Side plate for a drone pilot's camera, one on each side of it. Datum: the camera's tilt axis, with x pointing aft.

- The camera is 20 mm wide, weighs 9 g and has an M2 thread in each side. Screw friction holds its angle.
- It must tilt at least 35 degrees up and down, then meet a stop. Its lens rim is 23 mm across and lies 15.5 to 16.5 mm ahead of the axis. Behind the rim the lens tapers evenly to 14 mm across, 11 mm ahead of the axis.
- The plate is held between the body's floor and deck. Their facing sides are 47 mm apart, with the axis midway. Both are 2.5 mm thick and begin 33 mm behind the axis.
- Each has a round-ended slot, 10.7 x 2.2 mm, centred 42.5 mm behind the axis.
- The body's front wall begins 54 mm behind the axis.
- The camera's lead and cooling air pass between the plates.
- Number needed: 100 a year.

The 2.2 mm slots call for 2 mm sheet. Phenolic laminate is light and ample for a 9 g camera, and routing gives the whole shape.

Above and below, a 9 mm tab fills the thickness of the deck or floor. Once both plates are screwed down, the cheek is locked without a fastener. Small 1.8 mm reliefs beside each tab clear the corners that a round cutter would leave, so the shoulders seat flat.

The plate runs from 10 mm ahead of the axis to 50 mm behind it. Its front edge is straight for about 17 mm and then slopes back. The flare just behind the lens rim, where the lens grows wider than the 20 mm gap between the cheeks, meets this edge at 40 degrees either way, and that is the stop.

The camera's screw passes a 2.2 mm hole. Windows lighten the plate and let air through. Three more 2.2 mm holes lie in a row behind.

CAD program (CadQuery, mm):

```python
"""Cheek. Side plate of the pilot camera; x points aft, with the tilt axis at x = -139 (FPV_X), and y is the height above that axis."""

import cadquery as cq

RING_T = 4
GUARD_T = 2
STANDOFF_L = 37
SPACER_L = 12
M2_HOLE = 2.2
LEG_H = 38
PLATE_T = 2.5
Z_LOWER = LEG_H + RING_T
Z_GUARD = Z_LOWER + STANDOFF_L
Z_UPPER = Z_GUARD + GUARD_T + STANDOFF_L
Z_FLOOR = Z_LOWER + SPACER_L
Z_BAY = Z_FLOOR + PLATE_T
Z_DECK = Z_UPPER - SPACER_L
Z_ROOF = Z_DECK - PLATE_T
BAY_H = Z_ROOF - Z_BAY
FPV_X = -139
CHEEK_T, CHEEK_FRONT, CHEEK_NOSE, CHEEK_BACK, TAB_X, TAB_L = 2, -149, 10.5, -89, -96.5, 9

top = BAY_H / 2

windows = (
    cq.Workplane("XY")
    .polyline([(-144, 5), (-123, 5), (-123, 17), (-136, 17), (-144, 9)])
    .close()
    .moveTo(-103.5, 11)
    .rect(21, 12)
    .extrude(CHEEK_T)
    .edges("|Z")
    .fillet(2)
)

cheek = (
    cq.Workplane("XY")
    .polyline([(CHEEK_FRONT, 0), (CHEEK_BACK, 0), (CHEEK_BACK, top), (CHEEK_FRONT + 11, top), (CHEEK_FRONT, CHEEK_NOSE)])
    .close()
    .extrude(CHEEK_T)
    .edges("|Z")
    .edges(cq.selectors.BoxSelector((CHEEK_FRONT - 1, 1, -1), (CHEEK_BACK - 1, top + 1, CHEEK_T + 1)))
    .fillet(6)
    .moveTo(TAB_X, top)
    .rect(TAB_L, 2 * PLATE_T)
    .extrude(CHEEK_T)
    .pushPoints([(TAB_X + side * (TAB_L / 2 + 0.5), top + 0.5) for side in (-1, 1)])
    .circle(1.8 / 2)  # cutter reliefs
    .cutThruAll()
    .cut(windows)
    .mirror("XZ", union=True)
    .pushPoints([(FPV_X, 0), (-108, 0), (-104, 0), (-100, 0)])
    .circle(M2_HOLE / 2)
    .cutThruAll()
)

result = cheek
```
